This axle carries a cart wheel and its crown gear. Zero is the input pinion's axis, plus toward the wheel.

- Two bearings, 30 x 62 x 16, at -57 to -41 and +41 to +57.
- Crown gear, bore 30 mm, at +15 to +40.5 in half the gearboxes and at -40.5 to -15 in the rest. A spacer fills the other side, and a shim of about 0.5 mm lies at each end, against the bearing. One shaft must serve both.
- A seal sleeve, bore 30 mm, at +57 to +68; oil must not creep past it.
- Wheel hub, bore 25 mm, at +68 to +104.
- All of these are clamped endwise with 30 kN. A closed cap begins at -64.

The wheel's load, at worst half of 300 kg, acts at +98: 1,500 N upward, with 1,050 N sideways at the tread, 281 mm from the axis. Peak torque is 137 N m, reversing. 4,000 a year.

The sideways push rules. At the start of the hub's keyseat it bends the shaft with 1,050 x 0.281 + 1,500 x 0.029 = 339 N m. The 25 mm section less its keyseat has a modulus of about 1,250 mm³, so bending makes 270 MPa, and the nut's pull adds 65. I turn the shaft from 42CrMo4, quenched and tempered, which yields at 750 MPa. The bending reverses at each turn of the wheel, though, and beside a keyseat this steel bears only about 150 MPa of that without end. An even quarter of the 300 kg halves the load and makes 135 MPa, which lasts with little to spare; the full 270 MPa does not, and must stay rare.

A 38 mm collar, 5 mm thick, backs the inner bearing and stops 2 mm short of the cap. Everything else slides on from the wheel's end, and one M16 nut clamps it through a washer, 17 x 40 x 6. The washer is needed: the nut is 24 mm across flats and the hub's bore 25. The 13.4 mm thread relief sees 30,000 / 141 = 213 MPa.

Two 8 mm keyseats, at +27.5 and -27.5, let the crown sit on either side. They are 22 mm long, shorter than the crown's hub, so the key stays clear when the crown is shimmed. The step to 25 mm comes at +64, inside the seal sleeve, which leaves room there for an O-ring.

The part in CadQuery (millimetres):

```python
"""Hub shaft."""

import cadquery as cq

BEARINGS = {"6004": (20, 42, 12), "6005": (25, 47, 12), "6006": (30, 55, 13), "6201": (12, 32, 10), "6202": (15, 35, 11), "6203": (17, 40, 12), "6206": (30, 62, 16)}
HUB_SEAT = 41
HUB_STOP = HUB_SEAT + BEARINGS["6206"][2]
HUB_BORE = 25
HUB_NUT_Z = 104
AXLE_THREAD = 107
AXLE_END = 132
CROWN_KEY_Z = 27.5
HUB_KEY_Z = 85
AXLE_STEP = 64


def keyseat(width, length, floor, z):
    """A DIN 6885 keyseat on +x, to be cut."""
    return cq.Workplane("YZ", origin=(floor, 0, z)).slot2D(length, width, 90).extrude(width)


HUB_R = HUB_BORE / 2 - 0.01
CROWN_KEY_L = 22  # shorter than the crown's hub, so that it clears spacer and shim wherever the backlash is set
HUB_KEYSEATS = [(8, CROWN_KEY_L, 11, CROWN_KEY_Z), (8, CROWN_KEY_L, 11, -CROWN_KEY_Z), (8, 32, 8.5, HUB_KEY_Z)]  # the crown's key lies at +z in half the gearboxes, at -z in the rest; the third seat is the wheel hub's

shaft = (
    cq.Workplane("XZ")
    .moveTo(0, -HUB_STOP - 5)
    .lineTo(19 - 1, -HUB_STOP - 5)
    .lineTo(19, -HUB_STOP - 5 + 1)
    .lineTo(19, -HUB_STOP)
    .lineTo(14.995, -HUB_STOP)
    .lineTo(14.995, AXLE_STEP - 0.5)
    .lineTo(14.995 - 0.5, AXLE_STEP)
    .lineTo(HUB_R + 0.8, AXLE_STEP)
    .tangentArcPoint((HUB_R, AXLE_STEP + 0.8), relative=False)
    .lineTo(HUB_R, HUB_NUT_Z - 1 - 0.8)
    .lineTo(HUB_R - 0.8, HUB_NUT_Z - 1)
    .lineTo(6.7, HUB_NUT_Z - 1)
    .lineTo(6.7, AXLE_THREAD)
    .lineTo(8, AXLE_THREAD)
    .lineTo(8, AXLE_END - 1.5)
    .lineTo(8 - 1.5, AXLE_END)
    .lineTo(0, AXLE_END)
    .close()
    .revolve(360, (0, 0, 0), (0, 1, 0))
)
for seat in HUB_KEYSEATS:
    shaft = shaft.cut(keyseat(*seat))

result = shaft
```
